Inside the body of a pan-tilt camera, one motor turns the head through a pinion and a wheel, and this piece holds that motor and steadies the wheel's lower end. Take the wheel's axis and the plane of three downward body bosses as datum (mm): the bosses, with 1.75 holes, lie on radius 22 at 40°, 160° and 280°; the wheel's Ø17 spigot comes down the axis to z −2.3, and its teeth, out to radius 17.6, run from z 2 up to z 7. The motor hangs below with its face at z −4.5, its shaft and Ø9 collar at (−13.9, −19.1), its fixing ears at (1.6, −12.1) and (−29.4, −12.1), and a Ø8 pinion hub above the collar from z −0.5. The body's walls stand at x ±33 and y ±28. A hand that twists the head can put 60 N on the teeth; 60,000 a year are needed.

Gears run well only if their centres stay put, so the motor's collar and the wheel's spigot sit in bores of the same moulding, 23.6 mm apart. Moulded ABS will do. The tooth load runs parallel to the plate but 5.4 mm above its middle, so 60 N also bend it with 0.32 N m. Shared between the two sides of the collar, where the plate is some 20 mm wide, that is about 15 MPa, well under the 40 that ABS bears. The motor itself puts less than 5 N on the teeth, which hardly tilts its shaft.

The plate is 1.8 mm thick and hangs under the three bosses on 2.2 mm tapping screws. Its outline is a band drawn round the bosses, the motor's shaft and the outer ear, with no material beyond. The spigot gets a 17.25 mm bore and the collar a 9.1 mm one, which the pinion's hub also passes.

Short posts carry the motor's ears 2.7 mm below the plate. Post and plate together are only 4.5 mm deep, little for a 2.6 mm screw, so small upstands 1.5 mm high bring the holes to 6 mm. They still clear the wheel by 0.5 mm.

The part in build123d (millimetres):

```python
"""Pan bracket. Carries the pan motor and the wheel's lower bearing at their centre distance. The plane of the bosses lies at z = 75 here."""

import math
from build123d import *

WALL = 1.8
DRAFT = 0.6
SLOPE = math.tan(math.radians(DRAFT))
FIT, PLAY = 0.1, 0.25  # both on the diameter: round the motor's collar, and where mouldings turn
LEAD_IN = 0.3
SMALL = dict(d=2.2, pilot=1.7, clear=2.4, boss=4.6, well=4.7)
LARGE = dict(d=2.6, pilot=2.05, clear=2.9, boss=5.4, well=5.4)
MODULE = 0.8
PINION_TEETH = 17
WHEEL_TEETH = 42
PINION_W = 4
PINION_HUB = 3
WHEEL_TOP = 82
WHEEL_W = 5
SPIGOT_D = 17
PAN_CENTRES, PAN_ANGLE = MODULE * (PINION_TEETH + WHEEL_TEETH) / 2, -126
BRACKET_TOP, BRACKET_R, BRACKET_ANGLES = 75, 22, (40, 160, 280)
CAN_OFFSET = 7
EAR_PITCH = 31
COLLAR_D = 9
FLATS_FROM = 4
MESH = FLATS_FROM + PINION_HUB + PINION_W / 2  # from the motor's face to the middle of its pinion
PAN_MOTOR_Z = WHEEL_TOP - WHEEL_W / 2 - MESH
CUT = Mode.SUBTRACT


def polar(r, degrees):
    return r * math.cos(math.radians(degrees)), r * math.sin(math.radians(degrees))


PAN_SHAFT = polar(PAN_CENTRES, PAN_ANGLE)
PAN_EARS = [(PAN_SHAFT[0] + side * EAR_PITCH / 2, PAN_SHAFT[1] + CAN_OFFSET) for side in (1, -1)]
BRACKET_SCREWS = [polar(BRACKET_R, a) for a in BRACKET_ANGLES]


def rod(start, end, d, d_end=None):
    way = Vector(end) - Vector(start)
    plane = Plane(start, z_dir=way)
    return Solid.make_cone(d / 2, d_end / 2, way.length, plane) if d_end else Solid.make_cylinder(d / 2, way.length, plane)


def taper(root, tip, d):
    """A drafted round, d across at its tip."""
    return rod(root, tip, d + 2 * SLOPE * (Vector(tip) - Vector(root)).length, d)


def post(root, tip, d, mode=Mode.ADD):
    add(taper(root, tip, d), mode=mode)


def bore(mouth, end, d, lead_in=LEAD_IN):
    add(rod(mouth, end, d), mode=CUT)
    if lead_in:
        add(rod(mouth, Vector(mouth) + (Vector(end) - Vector(mouth)).normalized() * lead_in, d + 2 * lead_in, d), mode=CUT)


def pilot(mouth, end, screw):
    """The drafted hole that a tapping screw forms its thread in."""
    d, depth = screw["pilot"] + 0.05, Vector(end) - Vector(mouth)
    return rod(mouth, end, d, d - 2 * SLOPE * depth.length) + rod(mouth, Vector(mouth) + depth.normalized() * (LEAD_IN + 0.1), d + 2 * LEAD_IN, d - 0.2)


def upward(z, x=0, y=0):
    return Plane((x, y, z), x_dir=(1, 0, 0), z_dir=(0, 0, 1))


def hull(circles):
    """The outline that a band takes round circles (x, y, r), which are given counter-clockwise."""
    normals = []
    for (x0, y0, r0), (x1, y1, r1) in zip(circles, circles[1:] + circles[:1]):
        normals.append(math.degrees(math.atan2(y1 - y0, x1 - x0) - math.acos((r0 - r1) / math.hypot(x1 - x0, y1 - y0))))
    arcs = []
    for k, (x, y, r) in enumerate(circles):
        turn = (normals[k] - normals[k - 1]) % 360
        arcs.append([Vector(x, y) + polar(r, normals[k - 1] + f * turn) for f in (0, 0.5, 1)])
    return Face(Wire([edge for k, arc in enumerate(arcs) for edge in (Edge.make_line(arcs[k - 1][2], arc[0]), Edge.make_three_point_arc(*arc))]))


under, rim = BRACKET_TOP - WALL, SMALL["boss"] / 2 + 1.2
with BuildPart() as bracket:
    a, b, c = BRACKET_SCREWS
    extrude(upward(under) * hull([(*a, rim), (*b, rim), (*PAN_EARS[1], 3), (*PAN_SHAFT, 7), (*c, rim)]), WALL)
    post((*PAN_SHAFT, under), (*PAN_SHAFT, PAN_MOTOR_Z), COLLAR_D + 3.2)
    bore((*PAN_SHAFT, PAN_MOTOR_Z), (*PAN_SHAFT, BRACKET_TOP), COLLAR_D + FIT)
    bore((0, 0, BRACKET_TOP), (0, 0, under), SPIGOT_D + PLAY)
    for x, y in PAN_EARS:
        post((x, y, under), (x, y, PAN_MOTOR_Z), LARGE["boss"])
        post((x, y, BRACKET_TOP), (x, y, BRACKET_TOP + 1.5), LARGE["boss"])
        add(pilot((x, y, PAN_MOTOR_Z), (x, y, BRACKET_TOP + 1.5), LARGE), mode=CUT)
    for x, y in BRACKET_SCREWS:
        bore((x, y, under), (x, y, BRACKET_TOP), SMALL["clear"], 0)

result = bracket.part
```
